The wire feeder of a welding robot sits behind the elbow, beyond the casting that has to carry it. Design what joins them.

Datum: the top of the casting's pad; x forward from the elbow's axis, y to the left from the middle plane.
- The pad is level and covers x −54 to 56, y −74 to 0. M8 threads: x −42 and 38, y −63 and −13.
- The feeder stands on an insulating plate that covers x −200 to −62, y −70 to 36. Its M6 screws come from below at x −188 and −74, y −58 and 24.
- The feeder is live. Each screw runs in an insulating bush with an 8 mm sleeve and a 22 mm collar, which bears flat from below.

The feeder weighs 3.9 kg, centred 130 behind the axis and about 80 above the pad, and tilts with the elbow, nose up or down; allow three times that weight when the arm moves. Spatter and dust. 300 a year.

The feeder overhangs the pad, so this is a cantilever: a 4 mm S235 plate, cut by laser, with two lips bent down, then powder-coated.

The lips are 20 mm high overall and stiffen the part under the feeder. They end at x −72, 18 mm behind the pad, so they clear the casting. From there a flat tongue runs forward over the pad to the four M8 screws.

That tongue is the weakest section. The feeder's centre lies 88 mm behind the tongue's rear M8 screws and 80 above them, so √(88² + 80²) = 119 mm away, and that is the lever when the elbow tilts nose up until both are level. There, less the 9 mm holes, the tongue carries at most 3.9 × 9.81 × 0.119 = 4.6 N m on 89 × 4 mm, or 19 MPa, and 58 at three times the weight.

The lips stand far enough apart for the top to be flat from y −71 to 38. The insulating plate lies wholly on that flat, and the bushes' collars clear the bends below. Their holes are 8.4 mm. A short tab runs on behind the lips.

The model, in CadQuery:

```python
"""Feeder bracket. Here z runs up from the elbow's axis, so the top of the pad lies at z = 90."""

import cadquery as cq

CLEARANCE = {3: 3.4, 4: 4.5, 5: 5.5, 6: 6.6, 8: 9, 10: 11, 14: 15.5}


def grid(us, vs):
    return [(u, v) for u in us for v in vs]


FEEDER_PAD_TOP = 90
FEEDER_BOLTS = grid((-42, 38), (-63, -13))  # 80 by 50
BRACKET = (-200, 46, -79, 46)  # its top, in x and y
BRACKET_TAB = (22, 109)  # the top runs on behind the lips
BRACKET_LIP, BRACKET_LIP_END = 74, -72  # lower edge and front end of the lips
BRACKET_BEND = 4
BRACKET_TONGUE = [(BRACKET_LIP_END, -71, 0), (BRACKET[1], -71, 3), (BRACKET[1], -3, 5), (0, -3, 10), (-44, 38, 10), (BRACKET_LIP_END, 38, 0)]
INSULATING_BUSH = (22, 2, 8)  # collar, its thickness, sleeve: the feeder's screws and their washers don't touch the bracket
FEEDER_FOOT_BOLTS = grid((-188, -74), (-58, 24))

x0, x1, y0, y1 = BRACKET
top, t, r = FEEDER_PAD_TOP + 4, 4, BRACKET_BEND
length = BRACKET_LIP_END - x0

# the top with its two lips
channel = (
    cq.Workplane("XY", origin=(x0, y0, BRACKET_LIP))
    .box(length, y1 - y0, top - BRACKET_LIP, centered=False)
    .edges("|X and >Z")
    .fillet(r + t)
)
inside = (
    cq.Workplane("XY", origin=(x0, y0 + t, BRACKET_LIP))
    .box(length, y1 - y0 - 2 * t, top - t - BRACKET_LIP, centered=False)
    .edges("|X and >Z")
    .fillet(r)
)

tongue = (
    cq.Workplane("XY", origin=(0, 0, top - t))
    .polyline([(x, y) for x, y, _ in BRACKET_TONGUE])
    .close()
    .extrude(t)
)
for x, y, radius in BRACKET_TONGUE:
    if radius:
        corner = cq.selectors.NearestToPointSelector((x, y, top - t / 2))
        tongue = tongue.edges("|Z").edges(corner).fillet(radius)

tab = cq.Workplane("XY", origin=(x0 - BRACKET_TAB[0], -71, top - t)).box(*BRACKET_TAB, t, centered=False)

result = (
    channel.cut(inside)
    .union(tongue)
    .union(tab)
    .faces(">Z")
    .workplane(origin=(0, 0, top))
    .pushPoints(FEEDER_BOLTS)
    .hole(CLEARANCE[8])
    .faces(">Z")
    .workplane(origin=(0, 0, top))
    .pushPoints(FEEDER_FOOT_BOLTS)
    .hole(INSULATING_BUSH[2] + 0.4)
)
```
